The radio receiver of a rescue drone has two 2.4 GHz aerial wires, each 1 mm thick. Left loose they flap into the structure and lose signal. We want each held straight and guarded in the open air.

A printed base holds the guard at its foot, in a socket of 3.2 mm bore and about 10 mm depth, leaning 17.5° from upright. The wire comes in through the socket's floor and ends 101 mm beyond it, and its tip must stay covered.

There is no load but wind and the odd knock from a hand. Salt spray and sun. Two per aircraft, 200 a year.

The guard must not screen the aerial, which rules out metal and carbon. PVC lets the signal through, stands spray and gives a little when a hand catches it. Small tube is stock, so the piece is simply sawn to length.

An outside of 3 mm leaves 0.1 mm all round in the socket for adhesive. The 0.75 mm wall leaves a 1.5 mm bore, so the 1 mm wire slides in with 0.25 mm to spare on each side and still lies straight.

The length is 103 mm: 101 mm of wire and 2 mm of cover over its tip. A tube left open to the sky guards the tip from the side only, and rain and salt spray can run down the bore and lie round the aerial, which costs signal. So once the wire is in, the top 2 mm of the bore is filled with neutral-cure silicone, which gives off no acid to corrode the wire; the foot stays open to drain.

CAD program (build123d, mm):

```python
"""Aerial tube."""

from build123d import *

TUBE_D, TUBE_WALL = 22, 1
TUBE_R = TUBE_D / 2
PLATE_T = 2
M3_CLEAR = 3.2
GLUE_GAP = 0.1
WIRE_HOLE = 8
CLAMP_W = 36
CLAMP_H = 13
CLAMP_FACE = CLAMP_H + PLATE_T
KEY_HOLE = 3.1  # in a tube, for the tip of the M3 key screw in a clamp's crown
MOTOR_CIRCLE = 1050
MOTOR_AT = MOTOR_CIRCLE / 2
HUB_CLAMPS = (72, 105)
ARM_ROOT = 62
SLEEVE_FROM, SLEEVE_WALL = 297, 0.5
LONG_SPACER = 8
MOUNT_BACK = -63
MOUNT_SHOULDER = -27
MOUNT_BOLTS = (-58, -32)
CAP_X = sum(MOUNT_BOLTS) / 2
ARM_L = MOTOR_AT + MOUNT_SHOULDER - ARM_ROOT
AERIAL_D = 3
AERIAL_WALL = 0.75
AERIAL_L = 103  # the top 2 mm of the bore is filled with neutral-cure silicone once the wire is in
CROSS_Z, CROSS_L = -50, 362
SADDLE_CLAMPS = (-41, -26, 26, 41)
LEG_REACH = 307
SOCKET_FLOOR = 14
TEE_FLOOR = 9
TEE_BOLTS = (14, 29)
LEG_L = LEG_REACH - SOCKET_FLOOR - TEE_FLOOR
SKID_SLEEVE_D, SKID_SLEEVE_L = 12, 182
SKID_D, SKID_L = 9.9, 400
BALL_D = 14
UPPER_DISC_Z = CROSS_Z - CLAMP_FACE
LOWER_DISC_Z = UPPER_DISC_Z - BALL_D - PLATE_T
GM_H = 16
BOOM_Z = LOWER_DISC_Z - GM_H - LONG_SPACER - CLAMP_FACE
BOOM_FROM = -60
POST_X = 132
POST_TOP = -92
POST_BOTTOM = -274
BOOM_TO = POST_X - TUBE_R - 1
HARNESS_EXIT_Z, HEAD_HOLE = -188, 6
DRIVER_POSTS = (-201, -269)
ROLL_Z = -236
ROLL_FACE = POST_X - CLAMP_FACE - LONG_SPACER - GM_H
ROLL_TUBE_X = ROLL_FACE - CLAMP_FACE
ROLL_TUBE_L = 280
SIDE_Y, SIDE_ROOT = 120, ROLL_TUBE_X - CLAMP_W / 2 - 1
MOTOR_ARM_TIP = -7
PIVOT_ARM_TIP = -24
CHEEK_Y = SIDE_Y - CLAMP_FACE - GM_H


def tube(d, wall, start, end, holes=()):
    """A tube along z. A hole is (z, diameter, side): through the +x wall (1), the -x wall (-1) or both (0)."""
    with BuildPart() as part:
        with BuildSketch(Plane.XY.offset(start)):
            Circle(d / 2)
            Circle(d / 2 - wall, mode=Mode.SUBTRACT)
        extrude(amount=end - start)
        for z, size, side in holes:
            with BuildSketch(Plane.YZ):
                with Locations((0, z)):
                    Circle(size / 2)
            extrude(amount=d * (side or 1), both=not side, mode=Mode.SUBTRACT)
    return part.part


TUBES = {  # diameter, wall, start, end, holes
    "arm": (TUBE_D, TUBE_WALL, 0, ARM_L, [(r - ARM_ROOT, KEY_HOLE, 1) for r in (HUB_CLAMPS[1], MOTOR_AT + CAP_X)]),
    "heading_sleeve": (TUBE_D + GLUE_GAP + 2 * SLEEVE_WALL, SLEEVE_WALL, 0, MOTOR_AT + MOUNT_BACK - SLEEVE_FROM, []),
    "aerial_tube": (AERIAL_D, AERIAL_WALL, 0, AERIAL_L, []),
    "cross_tube": (TUBE_D, TUBE_WALL, -CROSS_L / 2, CROSS_L / 2, [(y, KEY_HOLE, 0) for y in SADDLE_CLAMPS]),
    "leg": (TUBE_D, TUBE_WALL, -LEG_L, 0, [(z - TEE_FLOOR - LEG_L, M3_CLEAR, 0) for z in TEE_BOLTS]),
    "skid_sleeve": (SKID_SLEEVE_D, TUBE_WALL, -SKID_SLEEVE_L / 2, SKID_SLEEVE_L / 2, []),
    "skid": (SKID_D, TUBE_WALL, -SKID_L / 2, SKID_L / 2, []),
    "boom": (TUBE_D, TUBE_WALL, BOOM_FROM, BOOM_TO, [(0, WIRE_HOLE, 1)]),
    "post": (TUBE_D, TUBE_WALL, POST_BOTTOM, POST_TOP, [(BOOM_Z, WIRE_HOLE, -1), (HARNESS_EXIT_Z, WIRE_HOLE, 1), (ROLL_Z, WIRE_HOLE, 0)]
             + [(z, size, side) for z in DRIVER_POSTS for size, side in ((M3_CLEAR, 1), (HEAD_HOLE, -1))]),
    "roll_tube": (TUBE_D, TUBE_WALL, -ROLL_TUBE_L / 2, ROLL_TUBE_L / 2, [(0, WIRE_HOLE, 1), (-SIDE_Y, WIRE_HOLE, -1), (SIDE_Y, WIRE_HOLE, -1)]),
    "motor_arm": (TUBE_D, TUBE_WALL, MOTOR_ARM_TIP, SIDE_ROOT, []),
    "pivot_arm": (TUBE_D, TUBE_WALL, PIVOT_ARM_TIP, SIDE_ROOT, []),
    "camera_tube": (TUBE_D, TUBE_WALL, -CHEEK_Y, CHEEK_Y, []),
}

result = tube(*TUBES['aerial_tube'])
```
